The part holds the swivel bearings of a robot's front caster in the robot's floor. Heights are from the floor's underside.

- Bearings: two sealed 6004 (20 x 42 x 12 mm), with a sleeve, 25 mm across, between their inner rings. The stack runs from 20 mm below to 39 mm above.
- Floor: 7 mm of aluminium sheet in two layers, with a 54.5 mm hole and four 6.6 mm holes on a 70 mm circle, at 45° to the direction of travel. Screws go in from above.
- The caster's fork turns full circle 28 mm below the floor.
- Worst load: 1.7 kN rearward at the wheel's axle, 136 mm below, when the wheel hits a kerb.
- The caster must come off as a unit for repair.
- Mud and water from below. 400 a year.

Both bearing seats must share one axis, which suits turning; I use 6061-T6. The 54 mm body passes up through the floor's hole and leaves a 6 mm wall round the bearings. The seats are 41.98 mm, a light press, and stop at a 38 mm bore that holds the outer rings 35 mm apart.

With bearing centres 47 mm apart, the kerb puts 1.7 x 169 / 47 = 6.1 kN on the lower seat. Over 42 x 12 mm that is 12 MPa.

An 88 mm flange, 10 mm thick, bears on the floor from below, so an upward bump presses it against the floor. A kerb hit tips it about its rear edge and pulls on each front screw with about 1.6 kN, well within an M6. Its four holes are tapped M6. M6 x 16 screws pass 7 mm of sheet and hold in 9 mm of thread. The housing ends 8 mm above the turning fork.

CAD program (FreeCAD, mm):

```python
"""Caster housing. z = 0 is its lower end; the floor's underside lies at z = 20."""

import math
import FreeCAD as App
import Part
from FreeCAD import Vector


def sin(angle):
    return math.sin(math.radians(angle))


def cos(angle):
    return math.cos(math.radians(angle))


BEARING = {"6004": (20, 42, 12), "6002": (15, 32, 9), "6802 pair": (15, 24, 10), "608": (8, 22, 7)}
MAIN_D = 32
RAIL_Z = 210
FLOOR_Z = RAIL_Z + MAIN_D / 2
HEAD_Z, HEAD_H, HEAD_D, HEAD_FLANGE, HEAD_FLANGE_T, HEAD_PCD = 206, 59, 54, 88, 10, 70
HEAD_SCREWS = [(HEAD_PCD / 2 * cos(a), HEAD_PCD / 2 * sin(a)) for a in (45, 135, 225, 315)]
SEAT = 0.02
STEM_D, HEAD_BORE, HEAD_RACE = BEARING["6004"]
HEAD_SLEEVE = (25, STEM_D + 0.2, HEAD_RACE, HEAD_H - HEAD_RACE)
HEAD_SEAT = FLOOR_Z - HEAD_Z
HEAD_OUTSIDE = [(HEAD_D, 0, 1), (HEAD_D, HEAD_SEAT - HEAD_FLANGE_T), (HEAD_FLANGE, HEAD_SEAT - HEAD_FLANGE_T, 0.5), (HEAD_FLANGE, HEAD_SEAT, 0.5), (HEAD_D, HEAD_SEAT), (HEAD_D, HEAD_H, 1)]
HEAD_INSIDE = [(HEAD_BORE - SEAT, 0, 0.5), (HEAD_BORE - SEAT, HEAD_SLEEVE[2]), (38, HEAD_SLEEVE[2]), (38, HEAD_SLEEVE[3]), (HEAD_BORE - SEAT, HEAD_SLEEVE[3]), (HEAD_BORE - SEAT, HEAD_H, 0.5)]


def holes(z, spots, d, t):
    """Holes through the wall that starts at height z."""
    return [Part.makeCylinder(d / 2, t + 0.2, Vector(x, y, z - 0.1)) for x, y in spots]


def chamfered(profile, inside=False):
    """A turned outline as points (radius, 0, z), with its chamfers."""
    points = [Vector(p[0] / 2, 0, p[1]) for p in profile]
    face = Vector(1 if inside else -1, 0, 0)
    near, out = [points[0] + face, *points, points[-1] + face], []
    for k, p in enumerate(profile):
        here = points[k]
        if len(p) > 2:
            for other in (near[k], near[k + 2]):
                out.append(here + (other - here).normalize() * p[2])
        else:
            out.append(here)
    return out


def turned(outside, inside):
    """Revolves an outside, and a bore, about z."""
    points = chamfered(outside) + chamfered(inside, True)[::-1]
    profile = Part.Face(Part.makePolygon(points + points[:1]))
    return profile.revolve(Vector(0, 0, 0), Vector(0, 0, 1), 360)


housing = turned(HEAD_OUTSIDE, HEAD_INSIDE)
housing = housing.cut(holes(HEAD_SEAT - HEAD_FLANGE_T, HEAD_SCREWS, 6, HEAD_FLANGE_T))

result = housing
Part.show(result)
```
